A gearmotor stands upright above a lead screw and drives it through a coupling. This part carries the motor on four pillars.

Requirements, from the motor's axis:
- Motor: 2.5 kg, body 64 mm in diameter. Its face has a centring register 40 mm in diameter and 3 mm high, and four M5 threads, 13 mm deep, on a 52 mm circle at 45° to the axes.
- Torque: 4 N m running, about 6 N m at stall.
- Pillars: 12.7 mm in diameter, at (±25, ±46), held by M6 screws from above.
- The shaft must line up with the screw closely enough for a jaw coupling.
- Room: 40 mm toward +x, where a sheet cover closes the housing.
- It stays dry but gets shaken whenever the rig is set down.
- Yearly need: 25.

Motor face and pillar tops are parallel planes, so a flat plate joins them. It is 9.53 mm S235, 72 x 120 mm, laser-cut and zinc plated.

The laser gives the outline only. The register's bore and the eight screw holes are made in one set-up, because their positions line the motor up with the screw. The bore is 40.05 mm, which leaves 0.05 mm of play. The pillar screws have 0.6 mm of play in their holes, so the plate is lined up with the screw before they are tightened. A 0.5 mm lead-in helps the register in.

The motor's screws come from below. Through this thickness an M5x20 reaches 10.5 mm into threads that are 13 deep, so it holds well without bottoming.

The pillars stand 52 mm from the axis, which keeps their screw heads 15 mm clear of the motor's body. At stall, 6 N m at that radius puts only about 30 N on each, so the clamped faces hold it by friction.

The part in FreeCAD (millimetres):

```python
"""Motor plate."""

import math
import FreeCAD as App
import Part
from FreeCAD import Vector

THICK = 9.53
LEAD_IN = 0.5
DRIVE_W = 72
BLOCK_L = 120
PILLAR_AT = (25, 46)
MOTOR_PCD = 52
MOTOR_PILOT = 40


def sin(a):
    return math.sin(math.radians(a))


def cos(a):
    return math.cos(math.radians(a))


def through(places, d, t, kind="drill"):
    """Cutters for through holes; seats have a lead-in."""
    r, cutters = d / 2, []
    for x, y in places:
        cutters.append(Part.makeCylinder(r, t, Vector(x, y, 0)))
        if kind == "seat":
            cutters.append(Part.makeCone(r, r + LEAD_IN, LEAD_IN, Vector(x, y, t - LEAD_IN)))
    return cutters


def four(x, y):
    return [(x, y), (-x, y), (-x, -y), (x, -y)]


MOTOR_SCREWS = [(MOTOR_PCD / 2 * cos(a), MOTOR_PCD / 2 * sin(a)) for a in range(45, 360, 90)]
MOTOR_PLATE_SEAT = through([(0, 0)], MOTOR_PILOT + 0.05, THICK, "seat")
MOTOR_PLATE_HOLES = through(MOTOR_SCREWS, 5.5, THICK) + through(four(*PILLAR_AT), 6.6, THICK)

part = Part.makeBox(DRIVE_W, BLOCK_L, THICK, Vector(-DRIVE_W / 2, -BLOCK_L / 2, 0))
corners = [e for e in part.Edges if abs(e.CenterOfMass.z - THICK / 2) < 1e-6]
part = part.makeFillet(8, corners)
for cutter in MOTOR_PLATE_SEAT + MOTOR_PLATE_HOLES:
    part = part.cut(cutter)

result = part
Part.show(result)
```
